This is the rear end of a farm carrier's right battery box, 258 mm high, between side walls 263 mm apart; the floor stops 45 mm short of the end's outer face, and a 560 mm tyre turns on an axle 195 mm behind that face and 230 mm below the box. Up from the underside and sideways from the middle, it carries a 58 x 36 mm meter (218 up, 59 toward the bed), a 34 x 26 mm charging socket (218 up, 55 outward, screws 52 apart) and an 18 x 45 mm breaker (102 up, 114 toward the bed, screws 62 apart). A lid latch sits on the middle line with M4 screws 154 and 192 mm up, and the lid's 12 mm foam strip seals on the top edge. It must keep out rain; 300 a year.

A square lower corner would pass only about 22 mm from the tyre and catch mud. The wall therefore bends inward at 45° from 48 mm up and lands on the floor's end, which opens the gap to about 52 mm.

Along the top, a 12 mm rim is folded inward. It gives most of the foam's width a seat, so the squeezed strip can keep the latch tight; a bare 1.5 mm edge would cut into it.

I use 1.5 mm DC01, laser-cut and folded, then welded tight to floor and sides before coating. Both lower corners are trimmed 2 mm, which on the outer side clears the bend between floor and wall, and the weld fills them.

The panel openings are 0.4 mm larger than their units each way. Socket and breaker have 4.5 mm screw holes. The latch gets two 5.4 mm holes for M4 clinch nuts, since the sheet is too thin to tap.

The breaker has no collar and its body is no wider than its nose, so on its own it would leave a slit of about 0.2 mm down each side, straight into the box. I therefore fit a splash cover over it, hinged along its top so that it falls shut, on a 28 x 75 mm frame with a foam gasket. The frame seats 4.8 mm wide down each side of the opening and ends 3.5 mm short of the side wall, which leaves room for the weld. The cover stands 35 mm out, since the breaker's toggle reaches 27 mm, and clears the tyre by about 55 mm. The breaker's own two screws hold it. They are M4 x 12: past 2 mm of frame, 1 mm of squeezed gasket and the 1.5 mm sheet, 7.5 mm is left for the breaker's threads, which are 9 mm deep.

The part in build123d (millimetres):

```python
"""Right box rear."""

import math
from build123d import *

BEAM_TUBE = (150, 50, 2.5)
SHEET, LID_T, BEND_R = 1.5, 1.2, 1.5  # boxes and housings; lids
PIVOT_Z = 435
DECK_Z = PIVOT_Z + BEAM_TUBE[0] / 2
SIDE_X = 688  # outer face of housing and box
BOX_W = 266
BOX_H = 258
BOX_CHAMFER = 45
BOX_X = SIDE_X - BOX_W / 2
BOX_TOP = DECK_Z + BOX_H
LID_FLANGE = 13
GASKET = (12, 6)
GASKET_SQUEEZE = 2
BOX_RIM = 12  # the end walls are flanged under the gasket, which springs the latch
LID_TOP = BOX_TOP + GASKET[1] - GASKET_SQUEEZE + LID_T
LID_HOOK = (44, 9.2)
LID_WIRE = 4
LID_RIVETS = (-18, -56)
LID_LATCH_Z = LID_TOP - LID_FLANGE + 2 + LID_WIRE / 2 - LID_HOOK[0]
METER, METER_AT = (58, 36), (496, 728)
SOCKET_HOLE, SOCKET_SCREWS, SOCKET_AT = (34, 26), 52, (610, 728)
BREAKER_NOSE, BREAKER_SCREWS, BREAKER_AT = (18, 45), 62, (441, 612)  # its splash cover's gasket needs 28 x 75 of flat wall
CLEAR = {3: 3.4, 4: 4.5, 6: 6.6, 8: 9, 10: 11, 16: 17.5}  # clearance holes
CLINCH = {4: (5.4, 7.9, 2), 6: (8.7, 11, 4)}  # hole, body, height


def folded(points, thickness=SHEET, radius=BEND_R):
    """Section of bent sheet: one face runs through the points, the metal lies to the left of it."""
    points = [Vector(*p) for p in points]
    ways = [(b - a).normalized() for a, b in zip(points, points[1:])]
    lefts = [Vector(-w.Y, w.X) for w in ways]
    sides = []
    for off in (0, thickness):
        edges, last = [], points[0] + lefts[0] * off
        for corner, a, b, na, nb in zip(points[1:], ways, ways[1:], lefts, lefts[1:]):
            turn = math.atan2(a.cross(b).Z, a.dot(b))
            reach = radius + thickness if turn > 0 else -radius
            centre = corner - a * (reach * math.tan(turn / 2)) + na * reach
            arc = [centre - n * (reach - off) for n in (na, (na + nb).normalized(), nb)]
            edges += [Edge.make_line(last, arc[0]), Edge.make_three_point_arc(*arc)]
            last = arc[2]
        sides.append(edges + [Edge.make_line(last, points[-1] + lefts[-1] * off)])
    ends = [Edge.make_line(p, p + n * thickness) for p, n in ((points[0], lefts[0]), (points[-1], lefts[-1]))]
    return Face(Wire(sides[0] + sides[1] + ends))


BOX_KNEE = BOX_CHAMFER + BEND_R + SHEET


def box_end():
    """An end wall with its outer face on z = 0, y up from the box's underside; rim and chamfer are bent toward +z, and the chamfer stands on the floor."""
    with BuildPart() as wall:
        with BuildSketch(Plane.YZ):
            add(folded([(SHEET, BOX_KNEE - SHEET), (BOX_KNEE, 0), (BOX_H, 0), (BOX_H, BOX_RIM)]))
        extrude(amount=BOX_W / 2 - SHEET, both=True)
        chamfer(wall.faces().sort_by(Axis.Y)[0].edges().sort_by(SortBy.LENGTH)[:2], 2)  # clears the shell's bend; the seam fills it
    return wall.part


def make_left_box_rear():
    def spot(x, z):
        return x - BOX_X, z - DECK_Z
    with BuildPart() as wall:
        add(box_end())
        with BuildSketch():
            for size, place in ((METER, METER_AT), (SOCKET_HOLE, SOCKET_AT), (BREAKER_NOSE, BREAKER_AT)):
                with Locations(spot(*place)):
                    RectangleRounded(size[0] + 0.4, size[1] + 0.4, 0.5)
            for end in (-1, 1):
                with Locations(spot(SOCKET_AT[0] + end * SOCKET_SCREWS / 2, SOCKET_AT[1]), spot(BREAKER_AT[0], BREAKER_AT[1] + end * BREAKER_SCREWS / 2)):
                    Circle(CLEAR[4] / 2)
            with Locations(*[spot(BOX_X, LID_LATCH_Z + up) for up in LID_RIVETS]):
                Circle(CLINCH[4][0] / 2)
        extrude(amount=SHEET, mode=Mode.SUBTRACT)
    return wall.part


with BuildPart() as wall:
    add(mirror(make_left_box_rear(), Plane.YZ, mode=Mode.PRIVATE))

result = wall.part
```
